- Shuts the dirty-water tank of a floor scrubber against 80 mbar of vacuum; cleaners open it daily.
- Datum: the middle of the tank's mouth, on the top face of the surrounding collar; x left, y rearward, z up.
- Mouth: 224 × 160 mm outside, rim 12 wide, top at z 17. A foam ring 12 thick, glued to the lid, lies on it and must be squeezed to 8, which takes 100 N.
- Hinge: 8 mm pins, 6 long, standing outward from plates at x ±162; axis y 116, z 13. It opens 115 degrees.
- Slam latch, 54 × 25: seat at z 14, screws at x 158, y −52 and −5. Its hook drops into the collar at x 150 to 161.
- Pot magnet: (−130, −62), face at z 9, for a 20 × 2 keeper.
- Collar: 336 wide, front edge at y −93; a console stands 3 mm ahead.
- 1,000 a year.

The seal sets the height. The rim at z 17 plus 8 mm of squeezed foam puts the underside of the roof at z 25, and with a 3 mm wall the top is at 28.

It is a shallow PC-ABS shell, moulded, which gives ears, pocket and boss in one piece. It covers 334 × 188 mm and stops 1 mm above the collar, so that the skirt does not keep the latch from squeezing the foam. The vacuum then adds 0.008 MPa on 206 × 142 mm, measured to the middle of the foam, or 234 N. That is more than the foam can take alone: the magnet and the hinge pins carry it too, and the skirt may come down on the collar at the left.

On the left, a pocket sinks to the latch's seat, and an opening in its floor lets the hook through. On the right, a boss hangs from the roof and carries the keeper down to the magnet.

Two ears, 3.5 mm thick, run outside the hinge plates. Their 8.3 mm holes are drilled in line after moulding, which saves two slides.

The vacuum bends the flat roof with about 8 MPa. I estimate that it dishes by 4 mm, towards the seal; that is still to be tested.

CAD program (CadQuery, mm):

```python
"""Lid. x and y are the brief's; the top face of the collar, the brief's z 0, lies here at z = 848."""

import math
import cadquery as cq

BOTH = (1, -1)  # left, right
wall = 3
draft = 1.5
tiny_pilot = 1.7
collar_x = 168
collar_front_y = -93
collar_z = 848
collar_screws = [(s * 130, y) for s in BOTH for y in (-62, 55)]
lid_z = 876
lid_rear_y = 96
lid_pivot = (116, 861)
lid_pocket = (138, -62, 5)
lid_pocket_z = 862
lid_latch = (148, -28.5, 868.5)
lid_latch_screws = [(lid_latch[0] + 10, lid_latch[1] + s * 23.5) for s in BOTH]
magnet_at = collar_screws[2]
magnet_h = 6
magnet_spacer_l = 12
keeper_t = 2
collar_seat_z = collar_z - 9
keeper_z = collar_seat_z + magnet_spacer_l + magnet_h
hinge_x = 162


def level(z):
    return cq.Workplane("XY", origin=(0, 0, z))


def oblong(z, x0, x1, y0, y1, r, inset=0):
    """A rectangle with corners of radius r, moved inward by inset."""
    return (
        cq.Workplane("XY", origin=((x0 + x1) / 2, (y0 + y1) / 2, z))
        .rect(x1 - x0 - 2 * r, y1 - y0 - 2 * r)
        .offset2D(r - inset)
    )


def lid_form(t=0):
    pocket = (
        oblong(lid_z + 1, lid_pocket[0], 200, *lid_pocket[1:], 10, -t)
        .extrude(-(lid_z + 1 - lid_pocket_z + t), taper=10)
        .faces("<Z")
        .edges()
        .fillet(1 + t)
    )

    def sharp(edge):
        """The rim of the top face and the mouth of the pocket in the side."""
        c = edge.Center()
        in_top = c.z > lid_z - t - 0.01
        in_mouth = c.x > 160 and -68 < c.y < 11 and c.z > collar_z + 1
        return in_top or in_mouth

    return (
        oblong(collar_z, -collar_x + 1, collar_x - 1, collar_front_y + 1, lid_rear_y, 20, t)
        .extrude(lid_z - collar_z - t, taper=draft)
        .cut(pocket)
        .edges()
        .filter(sharp)
        .fillet(4 - t)
    )


lid_ear_x = hinge_x + 1.3


def lid_ears():
    """The drafted blades from which the two ears are cut."""
    return (
        level(collar_z)
        .pushPoints([(s * (lid_ear_x + 3.5 / 2), (83 + 140) / 2) for s in BOTH])
        .rect(3.5, 140 - 83)
        .extrude(30, taper=0.7)
    )


def lid_ear_profile():
    y, z = lid_pivot
    return (
        cq.Workplane("YZ")
        .polyline([(70, collar_z + 1), (y + 12, collar_z + 1), (y + 12, z + 11), (70, lid_z - 4)])
        .close()
        .extrude(200, both=True)
        .edges("|X and >Y")
        .fillet(11)
    )


lid = (
    lid_form()
    .union(lid_ears().intersect(lid_ear_profile()))
    .cut(lid_form(wall))
    .cut(level(collar_z + 1).rect(400, 400).extrude(-10))
)

# The post over the magnet and its long moulded hole, wider towards the mouth
post = (
    level(keeper_z + keeper_t)
    .pushPoints([magnet_at])
    .circle(7 / 2)
    .extrude(lid_z - wall - keeper_z - keeper_t, taper=-1)
)
core_pin = cq.Solid.makeCone(
    2.2 / 2,
    2.2 / 2 + 14 * math.tan(math.radians(0.6)),
    14,
    cq.Vector(*magnet_at, lid_z - wall - 2),
    cq.Vector(0, 0, -1),
)
lid = lid.union(post).cut(cq.Workplane(obj=core_pin))

# The latch's opening and screws in the floor of the pocket
lid = lid.cut(
    oblong(
        lid_pocket_z - 5,
        lid_latch[0] - 1.6,
        lid_latch[0] + 10,
        lid_latch[1] - 7,
        lid_latch[1] + 7,
        1,
    ).extrude(6)
).cut(level(lid_pocket_z - 5).pushPoints(lid_latch_screws).circle(tiny_pilot / 2).extrude(6))

# The pivot holes through both ears
lid = lid.cut(cq.Workplane("YZ").pushPoints([lid_pivot]).circle(8.3 / 2).extrude(200, both=True))

result = lid
```
